The cart's lower front skin is also its bumper: it floats on two guides and yields 15 mm on touch. Springs push back with 25 to 55 N. We need 100 a year.

Measure from the nose, on the centre line, at the skin's lower edge. In plan it must match the cabinet above: a bow of radius 600 over 24° each side, 7 mm of flat, facets at 45°, 50 mm corners, sides at x ±350. The scanner's slot starts at z 113. The side skirts begin 233 behind the nose at rest, 218 when it is pushed in. A stiffening rib joins the inside at z 108 to 111. Four M16 sensors look out square to the bow at x ±66 and ±198, z 84. Behind the lower middle sits a dark panel, 400 wide and 69 high. Its two lamps, 56 wide at x ±132, z 25 to 54, must show.

The skin curves only one way, so it can be cut flat by laser, rolled at the bow and corners and bent at the two creases, with no die. I use 1.2 mm DC01, painted; the rib behind its top edge gives the stiffness. It is 113 mm high, up to the slot. The sides end 217 mm behind the nose, which leaves 1 mm to the skirts when the bumper is fully in.

The dark panel shows through a trapezoid 57 mm high, about 367 wide at the foot and 300 at the top, with 18 mm upper corners. At the height of the lamps' straight sides it is still wider than their outer edges. It runs out through the lower edge, which the panel behind then closes, and leaves a band of skin above. The four sensor holes are 16.2 mm, an easy fit for M16, and keep about 19 mm of metal above the trapezoid.

The part in OpenSCAD (millimetres):

```openscad
/*
Fascia.

The origin is on the centre line, level with the lower edge and 445 behind the nose, which looks toward -y.
SLOT_LOW, INSERT_TOP and SONAR_Z are heights above the floor, which is 25 below the lower edge.
*/

$fn = 96;

HALF = 350;  // half the width
NOSE = -445;
BUMPER_LEAD = 20;  // at rest the fascia stands that far ahead of the cabinet's skin
CLEARANCE = 25;
SKIN = 1.2;
// the bowed front, and the flat between it and each crease
BOW_R = 600;
BOW_ANGLE = 24;
BOW_FLAT = 7;
CREASE_R = 5;
FACET_ANGLE = 45;
CORNER_R = 50;
SLOT_LOW = 138;
SLOT_BACK = -232;
INSERT_TOP = 82;
INSERT_HALF = 184;
INSERT_SLOPE = 34;
INSERT_R = 18;
SONAR_X = [-198, -66, 66, 198];
SONAR_Z = 109;
BUMPER_TRAVEL = 15;
PUSHED = BUMPER_LEAD - BUMPER_TRAVEL;  // pushed right in, the bumper is still that far ahead
eps = 0.01;

// A unit vector, its angle counted from -y toward +x.
function heading(angle) = [sin(angle), -cos(angle)];

// An arc in place of a corner, between two sides that face the given headings.
function rounded(corner, r, from, to, steps = 24) =
    let (centre = corner - r / cos((to - from) / 2) * heading((from + to) / 2))
    [for (i = [0:steps]) centre + r * heading(from + (to - from) * i / steps)];

// A place on the bowed skin, z pointing out of it and y up.
module on_bow(x, z) {
    translate([0, NOSE + BOW_R, z])
        rotate(asin(x / BOW_R))
            translate([0, -BOW_R, 0])
                rotate([90, 0, 0])
                    children();
}

// The cabinet's outline from above, cut off at y = back.
module plan(back) {
    bow = [for (i = [0:48]) [0, NOSE + BOW_R] + BOW_R * heading(BOW_ANGLE * i / 48)];
    // where the right crease lies
    crease = bow[48] + BOW_FLAT * [cos(BOW_ANGLE), sin(BOW_ANGLE)];
    corner = [HALF, crease.y + (HALF - crease.x) * tan(FACET_ANGLE)];
    right = concat(
        bow,
        rounded(crease, CREASE_R, BOW_ANGLE, FACET_ANGLE),
        rounded(corner, CORNER_R, FACET_ANGLE, 90),
        [[HALF, back]]
    );
    left = [for (i = [len(right) - 1:-1:1]) [-right[i].x, right[i].y]];
    polygon(concat(right, left));
}

high = SLOT_LOW - CLEARANCE;
middle = INSERT_HALF - INSERT_SLOPE / 2;
top = INSERT_TOP - CLEARANCE;

// The right end of the trapezoid, with its upper corner rounded.
module insert_end() {
    polygon(concat(
        [[-60, -eps], [INSERT_SLOPE / 2, -eps], [INSERT_SLOPE / 2, 0]],
        rounded([-INSERT_SLOPE / 2, top], INSERT_R, 90 + atan(INSERT_SLOPE / top), 180),
        [[-60, top]]
    ));
}

difference() {
    linear_extrude(high)
        difference() {
            plan(SLOT_BACK + PUSHED - 1);
            offset(delta = -SKIN) plan(0);
        }

    // the trapezoid
    translate([-middle + 40, NOSE - 1, -eps])
        cube([2 * (middle - 40), 41, top + eps]);
    for (s = [0, 1])
        mirror([s, 0, 0])
            on_bow(middle, 0)
                linear_extrude(20, center = true)
                    insert_end();

    for (x = SONAR_X)
        on_bow(x, SONAR_Z - CLEARANCE)
            cylinder(r = 8.1, h = 10, center = true);
}
```
